- Job: hold nine free rollers round the rim of a mower's front wheel. Two of these parts, face to face, make a row; each wheel has two rows, turned 20 degrees to each other.
- Datum: the wheel's axis and the row's middle plane, where the two parts meet.
- Rollers: axes tangent to the wheel at a radius of 73 mm, 40 degrees apart; 30 mm across, 37.8 long. Each turns with its 5 x 50 mm steel pin.
- Wheel drum: 91.2 mm across, with six keys up to 9.4 mm wide centred on a radius of 48.5, which pass the drive.
- The neighbouring parts press on this one 7 mm from the middle plane.
- The wheel rolls on a radius of 88 mm; only rollers may touch the ground.
- Load: 206 N on one roller, 12 N m on the wheel.
- Mud, water, grit.
- 480,000 a year, all alike if possible.

Pins that lie tangent to the wheel can't be pushed in from the side once their neighbours are there. So the seats are half-round grooves in the joint face: lay nine rollers in one part, and close it with the other. The grooves have no undercut and mould straight in PA6-GF30, which is stiff. It is a poor bearing, though: its glass fibres scour soft stainless pins like these, and grit speeds that. The wear of pins and seats is still to be tried in wet grit.

Each groove is 5.2 mm across, so the pin turns freely. Two parts share 103 N at each pin end, on about 28 mm² of seat: 3.7 MPa. Necks of 7 mm radius reach out to 85.1 mm, 2.9 inside the rolling circle.

The spokes are 6 mm wide and 6 high, with 1 mm radii at the root. At 12 N m the ground pushes a roller along its axis with 136 N, on a lever of 19.7 mm to the spoke's root. With the roller's own load that makes 3.1 N m on the two parts' spokes, or 48 MPa; moist PA6-GF30 breaks at about 110, and should see no more than half of that. Spokes 4.4 mm wide would see 93 MPa. The 6 mm ones leave 0.9 mm to the rollers.

The ring is an L in section, a 3 mm floor with an outer wall 7 mm high, which takes the clamping. Its floor has 18 notches for only six keys. At 20 degrees' spacing the same part fits either row and either way round, so one tool serves all eight.

The model, in build123d:

```python
"""Roller carrier. Half of a row: a ring with spokes, whose necks hold the pins. Rollers lie at 0, 40, 80 degrees."""

import math
from build123d import *

DRAFT = 1
CUT = Mode.SUBTRACT
KEY_R = 48.5
ROLLERS = 9
ROLLER_R = 73
ROLLER_HALF = 18.5
ROLLER_PIN = 5
NECK_R = 7


def slope(degrees):
    return math.tan(math.radians(degrees))


def outline(corners, inset=0):
    """A sketch through corners (x, y, radius), moved in by inset."""
    points = [Vector(*c[:2]) for c in corners]
    if sum(a.cross(b).Z for a, b in zip(points, points[1:] + points[:1])) < 0:
        return outline(corners[::-1], inset)
    bends = []
    for k, (point, corner) in enumerate(zip(points, corners)):
        come, go = (point - points[k - 1]).normalized(), (points[(k + 1) % len(points)] - point).normalized()
        turn = math.atan2(come.cross(go).Z, come.dot(go))
        inward = Vector(0, 0, 1).cross(come + go).normalized()
        point += inward * inset / math.cos(turn / 2)
        r = math.copysign(max(corner[2] - math.copysign(1, turn) * inset, 0.4), turn) if corner[2:] and corner[2] else 0
        bends.append((point - come * r * math.tan(turn / 2), point + inward * r * (1 / math.cos(turn / 2) - 1), point + go * r * math.tan(turn / 2)))
    edges = []
    for last, bend in zip(bends[-1:] + bends, bends):
        edges.append(Edge.make_line(last[2], bend[0]))
        if bend[0] != bend[2]:
            edges.append(Edge.make_three_point_arc(*bend))
    return Face(Wire(edges))


def profile(corners):
    """A half section (r, z, radius) to revolve about z."""
    return Plane.XZ * outline(corners)


def prism(corners, z0, z1, taper=DRAFT, inset=0, plane=Plane.XY):
    """An extrusion that has its size at z0 and narrows toward z1 by taper, or widens if that is negative."""
    if taper < 0:
        return prism(corners, z1, z0, -taper, inset + abs(z1 - z0) * slope(taper), plane)
    face = Pos(0, 0, z0) * outline(corners, inset)
    face = face if (face.normal_at().Z > 0) == (z1 > z0) else -face
    return plane.location * (Solid.extrude_taper(face, (0, 0, z1 - z0), taper) if taper else Solid.extrude(face, (0, 0, z1 - z0)))


def pin(d, z0, z1, taper=0, at=(0, 0), plane=Plane.XY):
    """A boss or a hole: d across at z0, narrowing toward z1."""
    base, length = Plane((*at[:2], z0), x_dir=(1, 0, 0), z_dir=(0, 0, z1 - z0)), abs(z1 - z0)
    return plane.location * (Solid.make_cone(d / 2, d / 2 - length * slope(taper), length, base) if taper else Solid.make_cylinder(d / 2, length, base))


def behind(plane, depth=0):
    """All that lies more than depth behind a plane."""
    return plane.location * Solid.make_box(1600, 1600, 800, Plane((-800, -800, -800 - depth)))


pitch, reach = 360 / ROLLERS, ROLLER_R * slope(180 / ROLLERS)
along = Plane((ROLLER_R, 0, 0), x_dir=(1, 0, 0), z_dir=(0, 1, 0))
neck = along.location * Solid.revolve(profile([(0, ROLLER_HALF + 0.8), (NECK_R, ROLLER_HALF + 1.1), (NECK_R, reach + 4), (0, reach + 4)]), 360, Axis.Z)
neck = (neck & behind(Plane.XZ.rotated((0, 0, 180 + pitch / 2)))) - behind(Plane.XY) - pin(ROLLER_PIN + 0.2, 0, 25.4, plane=along)
neck = neck.rotate(Axis.Z, -pitch / 2)
bar = [(55, -5), (56.4, -5), (56.6, -3, 1), (73, -3), (73, 3), (56.6, 3, 1), (56.4, 5), (55, 5)]  # 6 wide, with radii where it leaves the ring
spoke = neck.fuse(neck.mirror(Plane.XZ), prism(bar, 0, NECK_R - 1, 2))
with BuildPart() as carrier:
    revolve(profile([(46, 0), (56.7, 0), (56.5, NECK_R), (54, NECK_R), (53.9, 3), (46.1, 3)]), Axis.Z)
    with PolarLocations(KEY_R, 2 * ROLLERS, pitch / 4):  # notches for the rim's keys
        add(prism([(-4, -4.8), (4.8, -4.8, 4.6), (4.8, 4.8, 4.6), (-4, 4.8)], 0, 3, 0), mode=CUT)
    with PolarLocations(0, ROLLERS, pitch / 2):
        add(spoke)

result = carrier.part
```
